This part joins an upright post to a flat base on a table, so that the post can be leaned and then locked. Datum: the hinge axis, 6 mm above the table, and the base's mid-width.
- The post is 19.95 mm in diameter. It must turn and slide when loosened.
- The base is 25 mm wide and 12 mm thick, with its end rounded about the hinge. It has four slots 2.2 mm wide, centred 9.2, 4.86, 0.52 and -3.82 mm from mid-width, that run 7.5 mm past the hinge.
- One M5 bolt along the hinge squeezes the joint with about 8 kN.
- The post leans at least 45° over the base.
- A knock and the tool's weight put 13.6 N m on the hinge and 7 N m of twist on the post.
- Indoor use, oily; 1,500 a year.

Two hinge faces would hold only 2 × 0.1 × 8,000 N × 4.5 mm = 7 N m. Four fingers, one in each slot of the base, give eight faces and 29 N m, less what it takes to bend them together.

The fingers are 2.14 mm thick, which leaves 0.06 mm of play before anodising, and their tips are chamfered to find the slots. The comb is cut 7.5 mm back from the hinge, so the base's 6 mm round ends swing clear. With 3.5 mm of wall between comb and post bore, the post stands 21 mm from the hinge.

The post sits in a 20 mm bore with a 1.5 mm slit, pinched by an M5 screw 14 mm from its axis. One half is tapped and the other drilled 5.5 mm.

The part is milled from 6061-T6 and anodised. The hinge end is rounded at 6 mm about the hinge, so the foot can swing up off the table; the far end has the same radius.

The model, in CadQuery:

```python
"""Foot. Origin under the post's axis."""

import cadquery as cq

LEAD = 0.5  # lead-in chamfers
CLEARANCE = {4: 4.5, 5: 5.5}
BAR, ROD, SCREW = 25, 20, 5
FOOT_T, FOOT_SCREW_X, FOOT_SLIT, HINGE_X, HINGE_HOLE = 12, 14, 1.5, 21, 5.3
FINGERS, COMB_SLOT, FINGER_Y, COMB_DEPTH = 4, 2.2, 9.2, 7.5
COMB_PLAY, FINGER_LEAD = 0.06, 0.4  # 0.04 of play once anodised; the outer fingers bed in when the bolt is first tightened
FINGER_W = COMB_SLOT - COMB_PLAY
FINGER_PITCH = FINGER_W + COMB_SLOT


def finger_ys():
    return [FINGER_Y - k * FINGER_PITCH for k in range(FINGERS)]


def finger():
    """A finger of the foot, with the lead-in at its tip; origin on the hinge."""
    return (
        cq.Workplane("XY")
        .box(BAR, FINGER_W, FOOT_T, centered=(False, True, False))
        .translate((FOOT_T / 2 + FINGER_LEAD - BAR, 0, 0))
        .edges("|Z and >X")
        .chamfer(2 * FINGER_LEAD)
    )


foot = (
    cq.Workplane("XZ")
    .center((HINGE_X - FOOT_SCREW_X) / 2, FOOT_T / 2)
    .slot2D(HINGE_X + FOOT_SCREW_X + FOOT_T, FOOT_T)
    .extrude(BAR / 2, both=True)
)

# Comb
comb = cq.Workplane("XY", origin=(HINGE_X, 0, 0)).box(2 * COMB_DEPTH, BAR, FOOT_T, centered=(True, True, False))
for y in finger_ys():
    comb = comb.cut(finger().translate((HINGE_X, y, 0)))
foot = foot.cut(comb)

foot = foot.cut(cq.Workplane("XY").circle(ROD / 2).extrude(FOOT_T))
foot = foot.faces(">Z").edges("%CIRCLE").chamfer(LEAD)
foot = foot.cut(
    cq.Workplane("XY").box(BAR, FOOT_SLIT, FOOT_T, centered=(False, True, False)).translate((-BAR, 0, 0))
)

screw = cq.Workplane("XZ", origin=(-FOOT_SCREW_X, 0, FOOT_T / 2))
hinge = cq.Workplane("XZ", origin=(HINGE_X, 0, FOOT_T / 2))
foot = (
    foot.cut(screw.circle(SCREW / 2).extrude(BAR / 2, both=True))
    .cut(screw.circle(CLEARANCE[SCREW] / 2).extrude(-BAR))
    .cut(hinge.circle(HINGE_HOLE / 2).extrude(BAR / 2, both=True))
)

result = foot
```
